- Half of a rover's jointed suspension rocker: ties a bogie post to the shaft that enters the body.
- Datum: the shaft's axis; x toward the post, y outboard, z up.
- Shaft: 10 mm across, with a collar face at y = −14 and a vertical 3 mm cross hole at y = −9.5.
- Other half: turns on the same shaft from y = −5 outward. Its hub is 24 mm across, and its beam runs toward −x between y = −4 and 4. It has a 10.5 mm window 25 mm from the axis. The fold between the halves, posts downward, must stop at 13.4°.
- Post: sits on the plane y = 4, with M3 threads at x = 135 and 112 and a 4 mm pin at x = 122.4.
- Loads: 75 N vertical at the post; 6.5 N m about the shaft; a knock of 30 N sideways at x = 200, with 4.3 N m of twist along x.
- Outdoors. Four a year.

Both halves share one shaft, yet their posts must stand in one plane. So this hub lies inboard, from y = −14 to −5, and the beam steps outboard at x = 18, clear of the other hub.

A sideways knock governs the beam, which is 18 × 8 mm with three slots. The 3 mm strips above and below a slot are 15 mm apart and carry 4,300 / 15 = 287 N each from the twist. Over half a slot's length that gives at most 287 × 10.5 / 32 = 94 MPa. Sideways bending adds 30 × 158 / 64 = 74 MPa. 6061 yields near 275 MPa.

A tail behind the hub carries a pressed 4 mm pin that reaches into the other half's window. Its hole is 2.6 mm low, so the pin is free when the rocker is straight and meets the window's side at 13.4°. A 3 mm cross pin through the hub passes the torque. The piece is milled from plate.

The model, in OpenSCAD:

```openscad
// Pinned rocker.

$fn = 96;
eps = 0.01;

LEAD_IN = 0.3;  // chamfer on reamed and pinned holes
ROOT_R = 6.5;
PIN_GRIP = 0.02;
SCREW_CLEAR = 3.4;  // M3
TYRE_R = 48;
SHAFT_Z = 142;
BOGIE_DROP = 30;  // a bogie's swing as the middle wheel goes down
BOGIE_RISE = 18.5;  // and up
LEG_X = 11;
LINK_GAP = 40;
LINK_H = 14;
POST_X = 135;
POST_W = 14;
POST_SCREWS = [0, -23];
STOP_PIN_D = 4;
BUFFER_D = 8;
STOP_X = -(LINK_GAP / 2 * cos(BOGIE_DROP) - LINK_H / 2 - BUFFER_D / 2) / sin(BOGIE_DROP);
ROCKER_T = 8;
ROCKER_H = 18;
ROCKER_HUB_R = 12;
ROCKER_SLOT = [21, 12];
ROCKER_SLOTS_X = [46, 71, 96];
PINNED_HUB = [-14, -5];
HUB_T = PINNED_HUB[1] - PINNED_HUB[0];
ROCKER_LAP = [18, 32];
FOLD_R = 25;
FOLD_PIN_D = 4;
FOLD_WINDOW_D = 10.5;
ROCKER_TAIL = 30;
MIDDLE_ARM = POST_X - LEG_X;
ROCKER_FOLD = 2 * atan2(MIDDLE_ARM * (1 - cos(BOGIE_RISE)), SHAFT_Z - TYRE_R - MIDDLE_ARM * sin(BOGIE_RISE));
FOLD_PIN_TURN = ROCKER_FOLD - 2 * asin((FOLD_WINDOW_D - FOLD_PIN_D) / 4 / FOLD_R);
SHAFT_D = 10;
CROSS_PIN_D = 3;

// Extrudes a side view, drawn in x and z, from y towards +y.
module side_plate(y, thickness)
    translate([0, y + thickness, 0])
        rotate([90, 0, 0])
            linear_extrude(thickness)
                children();

module beam(start, end)
    translate([start, -ROCKER_H / 2])
        square([end - start, ROCKER_H]);

// The beam with its hub, the inside corners rounded.
module hub_outline()
    offset(r = -ROOT_R)
        offset(delta = ROOT_R) {
            beam(-ROCKER_TAIL, ROCKER_LAP[1]);
            circle(ROCKER_HUB_R);
        }

module slot(size)
    hull()
        for (side = [-1, 1])
            translate([side * (size[0] - size[1]) / 2, 0])
                circle(d = size[1]);

module slotted_beam()
    difference() {
        beam(ROCKER_LAP[0], POST_X + POST_W / 2);
        for (x = ROCKER_SLOTS_X)
            translate([x, 0])
                slot(ROCKER_SLOT);
    }

// Hole cutters start at z = 0 and run to z = depth.
module drilled_hole(d, depth)
    translate([0, 0, -eps])
        cylinder(d = d, h = depth + 2 * eps);

// Chamfered at the mouth.
module pin_hole(d, depth) {
    drilled_hole(d, depth);
    translate([0, 0, -eps])
        cylinder(r1 = d / 2 + LEAD_IN + eps, r2 = d / 2, h = LEAD_IN + eps);
}

// Chamfered at both ends.
module reamed_hole(d, depth) {
    r = d / 2;
    wide = r + LEAD_IN + eps;
    rotate_extrude()
        polygon([
            [0, -eps], [wide, -eps], [r, LEAD_IN],
            [r, depth - LEAD_IN], [wide, depth + eps], [0, depth + eps]
        ]);
}

// Points a hole cutter along -y from a point on the face.
module from_face(x, y, z = 0)
    translate([x, y, z])
        rotate([90, 0, 0])
            children();

module rocker_end_holes() {
    for (x = POST_SCREWS)
        from_face(POST_X + x, ROCKER_T / 2)
            drilled_hole(SCREW_CLEAR, ROCKER_T);
    from_face(POST_X + STOP_X, ROCKER_T / 2)
        reamed_hole(STOP_PIN_D, ROCKER_T);
}

module pinned_rocker_holes() {
    rocker_end_holes();
    from_face(0, PINNED_HUB[1])
        reamed_hole(SHAFT_D, HUB_T);
    from_face(-FOLD_R * cos(FOLD_PIN_TURN), PINNED_HUB[1], -FOLD_R * sin(FOLD_PIN_TURN))
        reamed_hole(FOLD_PIN_D - PIN_GRIP, HUB_T);
    translate([0, (PINNED_HUB[0] + PINNED_HUB[1]) / 2, ROCKER_HUB_R])
        rotate([180, 0, 0])
            pin_hole(CROSS_PIN_D, 2 * ROCKER_HUB_R);
}

module pinned_rocker()
    difference() {
        union() {
            side_plate(PINNED_HUB[0], HUB_T)
                hub_outline();
            side_plate(PINNED_HUB[1] - eps, ROCKER_T + eps)
                beam(ROCKER_LAP[0], ROCKER_LAP[1]);
            side_plate(-ROCKER_T / 2, ROCKER_T)
                slotted_beam();
        }
        pinned_rocker_holes();
    }

pinned_rocker();
```
